Three of these planets share the load in the fast stage of a small gearbox, so the yearly need is 3,000.

Each runs between a 12-tooth sun, module 0.5, shift +0.3, and a ring gear with 66 teeth, shift -0.3. Its axis lies 9.75 mm from the sun's. It turns on a 4 mm hardened pin with a 4 x 7 x 7 mm needle cage and no separate outer race. Sideways it has 8.2 mm of room, between a hard steel plate on one side and a 9.5 mm hardened washer on the other, and it rubs on both.

The sun brings up to 1.4 N m, either way. The planet spins at 7,520 rpm on its pin during run-down, in grease. Play on the needles should stay between 0.005 and 0.02 mm.

The tooth count follows from the neighbours: (66 - 12) / 2 = 27. The sun's shift of +0.3 keeps its 12 teeth from being undercut, so the planet takes -0.3 and the 9.75 mm distance still holds.

The load is 1,400 / (3 x 3) = 156 N at each mesh. On the small sun, 8 mm of face gives roughly 1,000 MPa of contact stress, so I use the full width that leaves 0.2 mm of side play.

The bore is the needles' raceway and both faces are rubbing surfaces. One material does all three jobs: 16MnCr5, turned, hobbed, case hardened, then ground in the bore and on both faces. The bore is 7.01 mm, the middle of 7 G6, which gives the play asked for. Edges are broken by 0.2 mm, so little of the needles' track is lost. About 2.5 mm of steel remains between bore and tooth roots.

The part in build123d (millimetres):

```python
"""First planet."""

import math
from build123d import *

MODULE = 0.5
BACKLASH = 0.03
FIRST_PLANET = (27, -0.3)
PIN_D = 4
NEEDLE_D = 1.5
PLANET_BORE, PLANET_EDGE = PIN_D + 2 * NEEDLE_D + 0.01, 0.2  # the middle of 7 G6: the needles have 0.005 to 0.02 of play
FIRST_W = 8


def polar(r, degrees):
    return r * math.cos(math.radians(degrees)), r * math.sin(math.radians(degrees))


def contour(origin, *corners):
    """A turned contour as (diameter, z) from its piece's origin. A corner is (diameter, station), or (diameter, station, chamfer)."""
    points = []
    for k, (d, z, *broken) in enumerate(corners):
        if not broken:
            points.append((d, z - origin))
            continue
        inward = -1 if k in (0, len(corners) - 1) and broken[0] > 0 else 1  # at an end face; a bore's chamfer is negative
        for other in (k - 1, k + 1):
            to_d, to_z = corners[other][:2] if 0 <= other < len(corners) else (d + inward, z)
            step = abs(broken[0]) / math.hypot((to_d - d) / 2, to_z - z)
            points.append((d + (to_d - d) * step, z + (to_z - z) * step - origin))
    return [(round(d, 3), round(z, 3)) for d, z in points]


def half_section(outside, inside=None):
    """The face that is revolved, between an outer and an inner contour."""
    inside = inside or [(0, outside[0][1]), (0, outside[-1][1])]
    with BuildSketch(Plane.XZ) as section:
        with BuildLine():
            Polyline(*[(d / 2, z) for d, z in [*outside, *reversed(inside)]], close=True)
        make_face()
    return section.sketch


def flank(teeth, shift, thicker, low, high):
    """Three points (radius, angle from the tooth's middle) of a 20 degree involute between two radii."""
    pressure, pitch = math.radians(20), MODULE * teeth / 2
    base = pitch * math.cos(pressure)
    involute = lambda a: math.tan(a) - a
    half = (MODULE * (math.pi / 2 + 2 * shift * math.tan(pressure)) + thicker) / (2 * pitch) + involute(pressure)
    low = max(low, base)
    return [(r, math.degrees(half - involute(math.acos(base / r)))) for r in (low, (low + high) / 2, high)]


def toothed(teeth, shift=0.0, thicker=-BACKLASH, root_d=None, tip_d=None, turn=0.0):
    """The outline of a wheel with a tooth on +x; with its own root and tip, the room inside a ring gear or a hub."""
    root = (root_d or MODULE * (teeth - 2.5 + 2 * shift)) / 2
    side = flank(teeth, shift, thicker, root, (tip_d or MODULE * (teeth + 2 + 2 * shift)) / 2)
    foot, step = side[0][1], 360 / teeth
    with BuildSketch() as wheel:
        with BuildLine():
            for middle in (turn + k * step for k in range(teeth)):
                for way in (-1, 1):
                    ThreePointArc(*[polar(r, middle + way * a) for r, a in side])
                    if side[0][0] > root:
                        Line(polar(root, middle + way * foot), polar(side[0][0], middle + way * foot))
                ThreePointArc(*[polar(side[2][0], middle + way * side[2][1]) for way in (-1, 0, 1)])
                ThreePointArc(*[polar(root, middle + a) for a in (foot, step / 2, step - foot)])
        make_face()
    return wheel.sketch


def tooth_gaps(teeth, shift, z):
    """What the hob takes from a blank, at height z."""
    with BuildSketch(Plane.XY.offset(z)) as gaps:
        Circle(MODULE * (teeth + 4) / 2)
        add(toothed(teeth, shift, tip_d=MODULE * (teeth + 2.1 + 2 * shift)), mode=Mode.SUBTRACT)
    return gaps.sketch


def planet_contours(teeth, shift, width):
    tip = MODULE * (teeth + 2 + 2 * shift)
    return contour(0, (tip, 0, PLANET_EDGE), (tip, width, PLANET_EDGE)), contour(0, (PLANET_BORE, 0, -PLANET_EDGE), (PLANET_BORE, width, -PLANET_EDGE))


def planet(teeth, shift, width):
    """Its ground bore is the needles' raceway."""
    with BuildPart() as wheel:
        revolve(half_section(*planet_contours(teeth, shift, width)), Axis.Z)
        extrude(tooth_gaps(teeth, shift, 0), amount=width, mode=Mode.SUBTRACT)
    return wheel.part


result = planet(*FIRST_PLANET, FIRST_W)
```
